Please design the lid of a small motor's can; it carries the rotor's rear bearing and fixes the angle of the brush gear. Datum: motor axis and the lid's inner face, heights outward, mm.

The can has a 30.6 bore and a 1.2 wall. Two notches, 5.0 wide, on the x axis have their floors at the datum; the wall ends at 1.6 and can be bent over the lid. The bearing is a sintered bush, 5.03 outside, which lies from −0.4 to 3.6. It takes about 5 N sideways.

A plastic holder under the lid has two posts of 5.06 × 3.06, with rounded corners, at y ±11.25. Two 2.5 tool pins enter at (4.35, 4.6) and (−4.35, −4.6) during closing. A circuit board with an 8 mm centre hole lies at 3.6. Indoor use, 100,000 a year.

The load is only 5 N, so thin sheet is enough. Galvanised DX51D, 0.8 mm thick, needs no plating afterwards and leaves 0.8 mm of the can's wall to stake over it.

A flat plate would hold the bush over 0.8 mm, and it could tilt. A collar is therefore drawn outward as a cup 3.2 mm high, pierced, and sized to 5.00 mm for a light press fit. The bore cuts into the cup's rounded top, which leaves 3.05 mm overall height. It ends 0.55 mm below the board.

The disc is 30.5 mm across and drops into the can. Two ears, 4.9 mm wide, reach out to 32.5 mm. They rest on the notches' floors, which set the height, and their sides set the angle to 0.1 mm.

The post holes are 5 × 3 mm with 0.6 mm corners, so the holder presses in and needs no other fixing. The tool pins get 2.6 mm holes.

The model, in build123d:

```python
"""End plate."""

from build123d import *

CAN_D = 33
CAN_T = 1.2
CAN_BORE = CAN_D - 2 * CAN_T
COLLAR_BEND = 0.5
EAR_W = 5
BUSH_D = 5
LIFT_HOLES = [(side * 4.35, side * 4.6) for side in (-1, 1)]  # opposite each other across the axis
LIFT_HOLE = 2.6  # for two pointed 2.5 pins of the closing tool, which wedge the brushes clear of the commutator
TAG_R = 11.25
PLATE_T = 0.8
PLATE_BOSS_H = 2.4
PLATE_PLAY = 0.1
POST_W = 5
POST_T = 3
POST_CORNER = 0.6


def drawn_shell(punch_side, bends, thickness):
    """Both faces of a drawn piece, as (radius, z, bend radius) corners from the axis outward."""
    die_side = []
    for k, (r, z) in enumerate(punch_side):
        ways = [(Vector(b) - Vector(a)).normalized() for a, b in zip(punch_side, punch_side[1:])][max(k - 1, 0):k + 1]
        die_side.append((r + thickness * sum(w.Y for w in ways), z - thickness * sum(w.X for w in ways)))
    inner = [(*p, abs(b) + (thickness if b < 0 else 0)) for p, b in zip(punch_side, bends)]
    outer = [(*p, abs(b) + (thickness if b > 0 else 0)) for p, b in zip(die_side, bends)]
    return inner, outer


def revolved(corners):
    """A solid of revolution from (radius, z, corner radius)."""
    with BuildPart(mode=Mode.PRIVATE) as solid:
        with BuildSketch(Plane.XZ) as section:
            Polygon(*[c[:2] for c in corners], align=None)
            for r, z, bend in corners:
                if bend:
                    fillet(section.vertices().sort_by_distance((r, z, 0))[0], bend)
        revolve(axis=Axis.Z)
    return solid.part


def end_plate_faces(radius=CAN_D / 2):
    """z = 0 is the plate's inner face."""
    neck = BUSH_D / 2 - 0.1
    outside = [(0, PLATE_T + PLATE_BOSS_H), (neck + PLATE_T, PLATE_T + PLATE_BOSS_H), (neck + PLATE_T, PLATE_T), (radius, PLATE_T)]
    return drawn_shell(outside, [0, -COLLAR_BEND, COLLAR_BEND, 0], PLATE_T)


outside, inside = end_plate_faces()
dish = revolved(outside + inside[::-1])
with BuildPart() as plate:
    add(dish)
    with BuildSketch():
        Circle((CAN_BORE - PLATE_PLAY) / 2)
        Rectangle(CAN_D - 0.5, EAR_W - PLATE_PLAY)
        Circle(BUSH_D / 2, mode=Mode.SUBTRACT)
        with Locations((0, -TAG_R), (0, TAG_R)):
            RectangleRounded(POST_W, POST_T, POST_CORNER, mode=Mode.SUBTRACT)
        with Locations(*LIFT_HOLES):
            Circle(LIFT_HOLE / 2, mode=Mode.SUBTRACT)
    extrude(amount=2 * PLATE_BOSS_H, mode=Mode.INTERSECT)

result = plate.part
```
